Please design the plate that holds 24 water-based samples, 1.7 ml each, while a reader measures their fluorescence from above. No light may pass between samples.

Take the centre of the footprint, on the bench, as datum. Pipette tips come down at x = ±9, ±27 and ±45 mm, y = ±9 and ±27 mm. The reader's nest takes 127.76 x 85.48 mm, ±0.25, with a flange 2.41 mm high that may rise to 6.85 mm in the middle of each long side. Above that, lids need a body of 122.5 to 124.5 by 80.5 to 82.3 mm. Stay under 17 mm high and 45 g.

Adhesive film needs a flat ring 0.6 mm wide round each sample; a full-width roller presses it on with 25 N. Stacked plates must nest by 1 mm without touching the film over the samples below. Plates are also spun at 400 g, held by the edge, with 1 ml per sample. Expect 4 to 40 °C and ethanol wipes. We need 200,000 a year.

Twenty-four cups must hang from an edge frame, stay dark to each other and weigh little. Black polystyrene blocks the light, bears the wipes and shrinks little, which helps the footprint. At this volume I injection mould it in one piece, so no joint can leak.

Each well tapers from 14.5 to 13.8 mm over 12.5 mm and holds 1.88 ml at 0.5 mm below the rim. The tube round it is 16.4 mm across at the top. After a 0.25 mm chamfer at the mouth, 0.7 mm of flat ring remains for the film.

Pockets 11.3 mm deep between the tubes save weight and keep the walls even. Webs 0.9 to 1.0 mm thick cross the gaps, because the 1.2 mm pocket floor alone would bend easily in the spin. Ribs tie the outer tubes to the frame.

The flange is hollow and nests 1.21 mm over the plate below. Well undersides sit 1.5 mm above the bench, which leaves 0.29 mm over the rims in a stack.

The model, in FreeCAD:

```python
"""Plate."""

import math
import FreeCAD as App
import Part
from FreeCAD import Vector

LENGTH, WIDTH, FLANGE_H, FLANGE_R = 127.76, 85.48, 2.41, 3.18  # ANSI/SLAS 1 footprint, SLAS 3 short flange
BLOCK_L, BLOCK_H, BLOCK_R = 21.5, 6.7, 0.6  # SLAS 3 interruption in the middle of each long side, 6.85 high at most
HEIGHT = 15
BODY_L, BODY_W, BODY_R = 124.4, 82.2, 3  # SBS top: takes a standard lid
CORNER_CUT, CORNER_R = 3.8, 1.8  # marks A1, and keys a lid with the same cut corner and 125.0 x 82.8 inside at most
BEAD_W, RIM_H = 1.1, 0.8  # bead and well rims stand in one plane above the deck
EDGE_R = 0.25
ROOT = 0.3  # blend at the upright roots of webs and ribs, drawn as a chamfer
DRAFT, CORE_DRAFT = 1, 0.5
GATE_RECESS, GATE_RECESS_R = 0.25, 50  # a scallop in the right end of the flange keeps the gate's scar inside the footprint
COLUMNS, ROWS, PITCH = 6, 4, 18
MOUTH_D, FLOOR_D, FLOOR_R, DEPTH = 14.5, 13.8, 0.5, 12.5
TUBE_D = 16.4
FIELD_Z = 3.7  # floor of the pockets between the tubes
WEB_T, WEB_Z, WEB_R = 0.8, 10, 0.7  # the webs carry the inner wells in a centrifuge
MARK_DEPTH = 0.15
DECK_PIN_D, FIELD_PIN_D = 4, 5
PANEL_L, PANEL_W, PANEL_X = 30, 5, 57  # a matt texture in the tool, drawn as a shallow recess
WALL, FLOOR_T = 1.2, 1
CUP_D, RIB_T = 16.2, 0.7  # wells and ribs at their lower edges
CORE_R = 0.4
FLANGE_T, LEAD_IN = 1.4, 0.5
RELIEF_L, RELIEF_W = 112, 76  # inside this, nothing touches the rims or the seal of the plate below
DECK_Z = HEIGHT - RIM_H
FLOOR_Z = HEIGHT - DEPTH
LEDGE_Z = FLANGE_H - WALL
GRID_L, GRID_W = (COLUMNS - 1) * PITCH, (ROWS - 1) * PITCH
UP = Vector(0, 0, 1)


def grid(dx, dy, columns, rows):
    return [Vector((i - (columns - 1) / 2) * dx, (j - (rows - 1) / 2) * dy, 0)
            for i in range(columns) for j in range(rows)]


WELLS = grid(PITCH, PITCH, COLUMNS, ROWS)
BAYS = grid(PITCH, PITCH, COLUMNS - 1, ROWS - 1)
# Sides of the grid, counterclockwise: way out, way along, distance of the outer wells and their number
SIDES = [
    (Vector(1, 0, 0), Vector(0, 1, 0), GRID_L / 2, ROWS),
    (Vector(0, 1, 0), Vector(-1, 0, 0), GRID_W / 2, COLUMNS),
    (Vector(-1, 0, 0), Vector(0, -1, 0), GRID_L / 2, ROWS),
    (Vector(0, -1, 0), Vector(1, 0, 0), GRID_W / 2, COLUMNS),
]


# An outline is a counterclockwise list of corners, each a point and a radius
def rectangle(length, width, radius=0, y=0):
    return [(Vector(i * length / 2, y + j * width / 2, 0), radius)
            for i, j in ((1, 1), (-1, 1), (-1, -1), (1, -1))]


def turn(corners, i):
    """The ways into and out of a corner, and its move when the sides move in by 1."""
    corner = corners[i][0]
    u = (corner - corners[i - 1][0]).normalize()
    v = (corners[(i + 1) % len(corners)][0] - corner).normalize()
    return u, v, UP.cross(u + v) * (1 / (1 + u.dot(v)))


def inset(corners, amount):
    """The outline with its sides moved in."""
    return [(corner + turn(corners, i)[2] * amount, radius - amount if radius else 0)
            for i, (corner, radius) in enumerate(corners)]


def wire(corners, z):
    """The outline as a wire at height z."""
    lift = Vector(0, 0, z)
    bends = []
    for i, (corner, radius) in enumerate(corners):
        if radius:
            u, v, move = turn(corners, i)
            centre = corner + lift + move * radius
            bends.append([centre - UP.cross(u) * radius,
                          centre - UP.cross(u + v).normalize() * radius,
                          centre - UP.cross(v) * radius])
        else:
            bends.append([corner + lift])
    edges = []
    for i, bend in enumerate(bends):
        edges.append(Part.LineSegment(bends[i - 1][-1], bend[0]).toShape())
        if len(bend) == 3:
            edges.append(Part.Arc(*bend).toShape())
    return Part.Wire(edges)


def drafted(corners, z, end_z, taper=CORE_DRAFT):
    """A solid that narrows from the outline at z to end_z."""
    lean = abs(end_z - z) * math.tan(math.radians(taper))
    return Part.makeLoft([wire(corners, z), wire(inset(corners, lean), end_z)], True, True)


def posts(centres, diameter, z, end_z):
    """Drafted round posts that widen from z to end_z."""
    height = abs(end_z - z)
    foot = diameter / 2 + height * math.tan(math.radians(CORE_DRAFT))
    return [Part.makeCone(diameter / 2, foot, height, Vector(c.x, c.y, z), Vector(0, 0, end_z - z))
            for c in centres]


def body_outline(z, margin=0):
    """The body's drafted outline at height z, with its cut corner."""
    x, y = BODY_L / 2, BODY_W / 2
    corners = [
        (Vector(x, y, 0), BODY_R),
        (Vector(-x + CORNER_CUT, y, 0), CORNER_R),
        (Vector(-x, y - CORNER_CUT, 0), CORNER_R),
        (Vector(-x, -y, 0), BODY_R),
        (Vector(x, -y, 0), BODY_R),
    ]
    return inset(corners, margin + (z - FLANGE_H) * math.tan(math.radians(DRAFT)))


def level(edges, *heights):
    return [e for e in edges
            if any(all(abs(p.z - z) < 1e-3 for p in [e.CenterOfMass] + [v.Point for v in e.Vertexes])
                   for z in heights)]


def pocket(core, end_z, standing=(), radius=EDGE_R):
    """A drafted hollow round the standing posts, with a radius round its far end."""
    if standing:
        core = core.cut(list(standing)).removeSplitter()
    return core.makeFillet(radius, level(core.Edges, end_z))


def step(start, end, centre):
    """The point at ROOT from start on the side to end, which is straight or runs round a centre."""
    if centre is None:
        return start + (end - start).normalize() * ROOT
    arm = start - centre
    angle = math.copysign(ROOT / arm.Length, arm.cross(end - centre).z)
    return centre + App.Rotation(UP, math.degrees(angle)).multVec(arm)


def rooted_pocket(path, diameter, mouth_z, end_z):
    """A pocket between posts, with chamfered roots.

    Each item of the path is a corner, its radius, and the centre of the post
    that the next side runs round, if any.
    """
    corners = []
    for i, (corner, radius, centre) in enumerate(path):
        if radius:
            corners.append((corner, radius))
            continue
        before, _, last_centre = path[i - 1]
        after = path[(i + 1) % len(path)][0]
        start, end = step(corner, before, last_centre), step(corner, after, centre)
        run = (end - start) * 2  # carries the chamfer on into the post
        corners.append((start if last_centre is None else start - run, 0))
        corners.append((end if centre is None else end + run, 0))
    centres = [centre for _, _, centre in path if centre is not None]
    return pocket(drafted(corners, mouth_z, end_z), end_z, posts(centres, diameter, mouth_z, end_z))


def border_pockets():
    # Border, with a rib from each outer well to the wall; the middle ones run on as the ends of the side blocks
    def chord(distance):
        return math.sqrt((CUP_D / 2) ** 2 - distance ** 2)

    outline = body_outline(HEIGHT / 2, WALL)
    paths = []
    for out, along, line, count in SIDES:
        def at(n, t):
            return out * n + along * t

        edge = max(corner.dot(out) for corner, _ in outline)
        next_edge = max(corner.dot(along) for corner, _ in outline)
        wells = [(i - (count - 1) / 2) * PITCH for i in range(count)]
        ribs = list(wells)
        if count == COLUMNS:
            ribs[2:4] = [-(BLOCK_L - WALL) / 2, (BLOCK_L - WALL) / 2]
        for i in range(count - 1):
            a, b = wells[i], wells[i + 1]
            low, high = ribs[i] + RIB_T / 2, ribs[i + 1] - RIB_T / 2
            paths.append([
                (at(edge, low), 0, None),
                (at(edge, high), 0, None),
                (at(line + chord(high - b), high), 0, at(line, b)),
                (at(line + WALL / 2, b - chord(WALL / 2)), 0, None),
                (at(line + WALL / 2, a + chord(WALL / 2)), 0, at(line, a)),
                (at(line + chord(low - a), low), 0, None),
            ])
        # The corner after this side
        b = wells[-1]
        paths.append(
            [(at(line + chord(RIB_T / 2), b + RIB_T / 2), 0, None), (at(edge, b + RIB_T / 2), 0, None)]
            + [(corner, radius, None) for corner, radius in outline
               if corner.dot(out) > 0 and corner.dot(along) > 0]
            + [(at(line + RIB_T / 2, next_edge), 0, None),
               (at(line + RIB_T / 2, b + chord(RIB_T / 2)), 0, at(line, b))]
        )
    return [rooted_pocket(path, CUP_D, LEDGE_Z, DECK_Z - WALL) for path in paths]


def field_wire(z, lean=0):
    """The outer edge of the field at height z, rounded where it meets the outer wells."""
    lift = Vector(0, 0, z)
    drop = WEB_T / 2 + CORE_R
    half = PITCH / 2 - math.sqrt((CUP_D / 2 + CORE_R) ** 2 - drop ** 2)
    reach, radius = CUP_D / 2 + lean, CORE_R - lean
    gaps = []
    for out, along, line, count in SIDES:
        for i in range(count - 1):
            middle = out * line + along * ((i - (count - 2) / 2) * PITCH) + lift
            bends = []
            for side in (-1, 1):
                well = middle + along * (side * PITCH / 2)
                centre = middle - out * drop + along * (side * half)
                to_well = (well - centre).normalize()
                bends.append([well - to_well * reach,
                              centre + (to_well + out).normalize() * radius,
                              centre + out * radius])
            gaps.append((bends[0], bends[1][::-1], well))
    edges = []
    for i, (first, second, well) in enumerate(gaps):
        start, end = second[-1], gaps[(i + 1) % len(gaps)][0][0]
        inner = well + ((start - well) + (end - well)).normalize() * reach
        edges += [
            Part.Arc(*first).toShape(),
            Part.LineSegment(first[-1], second[0]).toShape(),
            Part.Arc(*second).toShape(),
            Part.Arc(start, inner, end).toShape(),
        ]
    return Part.Wire(edges)


def underside():
    # The hollows under the plate, with their ribs
    # The flange nests over the plate below, whose top carries the ledge and the outer ends of the ribs
    recess = rectangle(LENGTH - 2 * FLANGE_T, WIDTH - 2 * FLANGE_T, FLANGE_R - FLANGE_T)
    hollow = pocket(drafted(recess, 0, LEDGE_Z, DRAFT), LEDGE_Z)
    others = [drafted(rectangle(RELIEF_L, RELIEF_W), LEDGE_Z, FLOOR_Z - FLOOR_T, 45)]
    for side in (-1, 1):
        block = rectangle(BLOCK_L - 2 * WALL, 2 * FLANGE_T, CORE_R, side * (WIDTH / 2 - 2 * FLANGE_T))
        others.append(pocket(drafted(block, 0, BLOCK_H - WALL, DRAFT), BLOCK_H - WALL))
    others += border_pockets()
    # Round the wells' feet, under the floor of the field
    end_z = FIELD_Z - WALL
    lean = (end_z - LEDGE_Z) * math.tan(math.radians(CORE_DRAFT))
    field = Part.makeLoft([field_wire(LEDGE_Z), field_wire(end_z, lean)], True, True)
    inner_wells = [w for w in WELLS if abs(w.x) < GRID_L / 2 - 1 and abs(w.y) < GRID_W / 2 - 1]
    others.append(pocket(field, end_z, posts(inner_wells, CUP_D, LEDGE_Z, end_z)))
    return hollow.multiFuse(others).removeSplitter()


# Flange, side blocks and body
flange = drafted(rectangle(LENGTH, WIDTH, FLANGE_R), 0, FLANGE_H, DRAFT)
blocks = drafted(rectangle(BLOCK_L, WIDTH), 0, BLOCK_H, DRAFT)
plate = flange.fuse(blocks).removeSplitter()
plate = plate.makeFillet(BLOCK_R, [e for e in level(plate.Edges, FLANGE_H, BLOCK_H)
                                   if abs(e.CenterOfMass.x) < BLOCK_L / 2 and e.BoundBox.YLength > WIDTH / 2])
plate = plate.makeFillet(EDGE_R, [e for e in level(plate.Edges, BLOCK_H)
                                  if abs(e.CenterOfMass.y) > BODY_W / 2])  # runs on all round the flange
body = drafted(body_outline(FLANGE_H), FLANGE_H, HEIGHT, DRAFT)
plate = plate.fuse(body).removeSplitter()
plate = plate.makeFillet(EDGE_R, [
    e for e in plate.Edges
    if FLANGE_H - 0.1 < e.CenterOfMass.z < HEIGHT / 2
    and all(abs(v.X) < BODY_L / 2 + 0.1 and abs(v.Y) < BODY_W / 2 + 0.1 for v in e.Vertexes)
])  # the body's root

# Gate recess
plate = plate.cut(Part.makeCone(
    GATE_RECESS_R, GATE_RECESS_R + FLANGE_H * math.tan(math.radians(CORE_DRAFT)), FLANGE_H,
    Vector(LENGTH / 2 - GATE_RECESS + GATE_RECESS_R, 0, 0)))

# Deck inside the bead
plate = plate.cut(drafted(body_outline(HEIGHT, BEAD_W), DECK_Z, HEIGHT, -CORE_DRAFT)).removeSplitter()
plate = plate.makeFillet(EDGE_R, level(plate.Edges, DECK_Z, HEIGHT))

# Tubes, whose flat rims take a seal
plate = plate.fuse(posts(WELLS, TUBE_D, HEIGHT, DECK_Z)).removeSplitter()

# Pockets between the tubes; the webs inside the field stop below the rims
bay_edge = (PITCH - WEB_T) / 2
bay_half = PITCH / 2 - math.sqrt((TUBE_D / 2) ** 2 - (WEB_T / 2) ** 2)
bay = []  # the room between four tubes and their webs
for out, along, _, _ in SIDES:
    bay.append((out * bay_edge - along * bay_half, 0, None))
    bay.append((out * bay_edge + along * bay_half, 0, (out + along) * (PITCH / 2)))
bay_pocket = rooted_pocket(bay, TUBE_D, HEIGHT, FIELD_Z)
plate = plate.cut([bay_pocket.translated(p) for p in BAYS]).removeSplitter()
over_webs = drafted(rectangle(GRID_L - PITCH / 2, GRID_W - PITCH / 2), HEIGHT, WEB_Z)
plate = plate.cut(pocket(over_webs, WEB_Z, posts(WELLS, TUBE_D, HEIGHT, WEB_Z), WEB_R)).removeSplitter()

# Bores with flat, polished floors
plate = plate.cut([Part.makeCone(FLOOR_D / 2, MOUTH_D / 2, DEPTH, p + Vector(0, 0, FLOOR_Z)) for p in WELLS])
plate = plate.removeSplitter()
mouths = [e for e in level(plate.Edges, HEIGHT)
          if isinstance(e.Curve, Part.Circle) and abs(e.Curve.Radius - MOUTH_D / 2) < 1e-3]
plate = plate.makeChamfer(EDGE_R, mouths)
feet = [e for e in level(plate.Edges, FLOOR_Z)
        if isinstance(e.Curve, Part.Circle) and abs(e.Curve.Radius - FLOOR_D / 2) < 1e-3]
plate = plate.makeFillet(FLOOR_R, feet)

# Underside, with a lead-in for stacking
plate = plate.cut(underside()).removeSplitter()
plate = plate.makeChamfer(LEAD_IN, [
    e for e in level(plate.Edges, 0)
    if all(abs(v.X) < LENGTH / 2 - FLANGE_T + 0.01 and abs(v.Y) < WIDTH / 2 - FLANGE_T + 0.01 for v in e.Vertexes)
])

# Writing panel, and the ejector marks on the deck and in the pockets
deck_pins = grid(2 * PITCH, GRID_W + PITCH, 3, 2) + grid(GRID_L + PITCH, 2 * PITCH, 2, 2)
deck_pins.append(Vector(-(GRID_L + PITCH) / 2, 0, 0))
marks = [Part.makeBox(PANEL_W, PANEL_L, MARK_DEPTH,
                      Vector(PANEL_X - PANEL_W / 2, -PANEL_L / 2, DECK_Z - MARK_DEPTH))]
marks += [Part.makeCylinder(DECK_PIN_D / 2, MARK_DEPTH, p + Vector(0, 0, DECK_Z - MARK_DEPTH)) for p in deck_pins]
marks += [Part.makeCylinder(FIELD_PIN_D / 2, MARK_DEPTH, p + Vector(0, 0, FIELD_Z - MARK_DEPTH)) for p in BAYS]
plate = plate.cut(marks)

result = plate.removeSplitter()
Part.show(result)
```
